For arm exercises, the user pulls an elastic cord with one hand. Design the handle at its end. The cord is 8 mm thick and carries a crimped stop, 15 mm in diameter and 12 mm long, which must bear on the handle from the inside. At full stretch the cord pulls with 130 N.

Between exercises the handle is parked over a fixed round grip, 29 mm in diameter with 32 mm collars that stand 82 mm apart. That grip passes through the opening between hand and cord, and the cord's light pull holds the handle against it. The handle gets sweat and the odd drop on the floor. Two go with each bench, so 60,000 are made a year.

A one-piece stirrup in polypropylene suits the volume and survives drops. The hand holds a round bar 22 mm in diameter and 118 mm long, with a 24 mm flange at each end.

From the flanges a thin bow, 18 x 5.5 mm, runs to a rounded point 105 mm away. Drawn out like this, its arms lie more nearly in line with the cord. Tension is slight: 65 N each on 78 mm², under 1 MPa. Bending counts for more: each arm bows out 10 mm from the straight line between its ends, along which it carries 71 N, so it takes up to 710 N·mm. On a section modulus of 53 mm³ that is 13 MPa, or 14 MPa with the tension, about half of polypropylene's yield stress of some 30 MPa. The opening easily takes the parking grip.

At the point a 15 mm nose, 16 mm long, has an 8.5 mm hole for the cord, and the stop seats round it.

The mould parts in the stirrup's plane. Two slides core the hand bar from its ends, with 1° of draft, so its wall stays thin enough to cool evenly; a third cores the cord hole.

The part in CadQuery (millimetres):

```python
"""Cord handle. A stirrup: hollow grip along z, bow and cord nose toward +y."""

import math
import cadquery as cq

DRAFT = 1
HANDLE_D = 22
HANDLE_L = 118
HANDLE_BORE = 15.5
FLANGE_D = 24
FLANGE_L = 6
BOW_W, BOW_T = 18, 5.5
BOW_L, BOW_TIP = 105, 16  # the bow runs to a rounded point, so that its arms lie nearer the cord's line
NOSE_D = 15
NOSE_L = 16
CORD_HOLE = 8.5
BOW_R = (HANDLE_L - FLANGE_L) / 2
NOSE_AT = BOW_L - 7


def cored(d, length, start, direction):
    """A drafted hole that widens along its direction."""
    return cq.Workplane(
        obj=cq.Solid.makeCone(
            d / 2,
            d / 2 + length * math.tan(math.radians(DRAFT)),
            length,
            cq.Vector(*start),
            cq.Vector(*direction),
        )
    )


# grip
neck = HANDLE_L / 2 - FLANGE_L
outline = [
    (HANDLE_D / 2, neck - 2),
    (HANDLE_D / 2 - 0.5, neck - 1),
    (FLANGE_D / 2, neck),
    (FLANGE_D / 2, HANDLE_L / 2),
    (0, HANDLE_L / 2),
]
grip = (
    cq.Workplane("XZ")
    .polyline(outline + [(x, -z) for x, z in reversed(outline)])
    .close()
    .revolve(360, (0, 0, 0), (0, 1, 0))
)

# bow: a 90 degree tip arc, with a tangent arc to each end of the grip
tip_z = BOW_TIP * math.sin(math.radians(45))
tip_y = BOW_L - BOW_TIP + tip_z
upper = cq.Edge.makeTangentArc(
    cq.Vector(0, tip_y, tip_z), cq.Vector(0, -1, 1), cq.Vector(0, 0, BOW_R)
)
tip = cq.Edge.makeThreePointArc(
    cq.Vector(0, tip_y, tip_z), cq.Vector(0, BOW_L, 0), cq.Vector(0, tip_y, -tip_z)
)
lower = cq.Edge.makeTangentArc(
    cq.Vector(0, tip_y, -tip_z), cq.Vector(0, -1, -1), cq.Vector(0, 0, -BOW_R)
)
path = cq.Wire.assembleEdges([upper, tip, lower])
bow = (
    cq.Workplane(cq.Plane(origin=(0, 0, BOW_R), xDir=(1, 0, 0), normal=upper.tangentAt(1) * -1))
    .ellipse(BOW_W / 2, BOW_T / 2)
    .sweep(path)
)

# cord nose
nose = (
    cq.Workplane("XY")
    .polyline([
        (0, NOSE_AT),
        (NOSE_D / 2, NOSE_AT + 1),
        (NOSE_D / 2, NOSE_AT + NOSE_L - 1),
        (0, NOSE_AT + NOSE_L),
    ])
    .close()
    .revolve(360, (0, 0, 0), (0, 1, 0))
)

result = (
    grip.union(bow)
    .union(nose)
    .cut(cored(HANDLE_BORE, HANDLE_L, (0, 0, 0), (0, 0, 1)))
    .cut(cored(HANDLE_BORE, HANDLE_L, (0, 0, 0), (0, 0, -1)))
    .cut(cored(CORD_HOLE, NOSE_L, (0, NOSE_AT, 0), (0, 1, 0)))
)
```
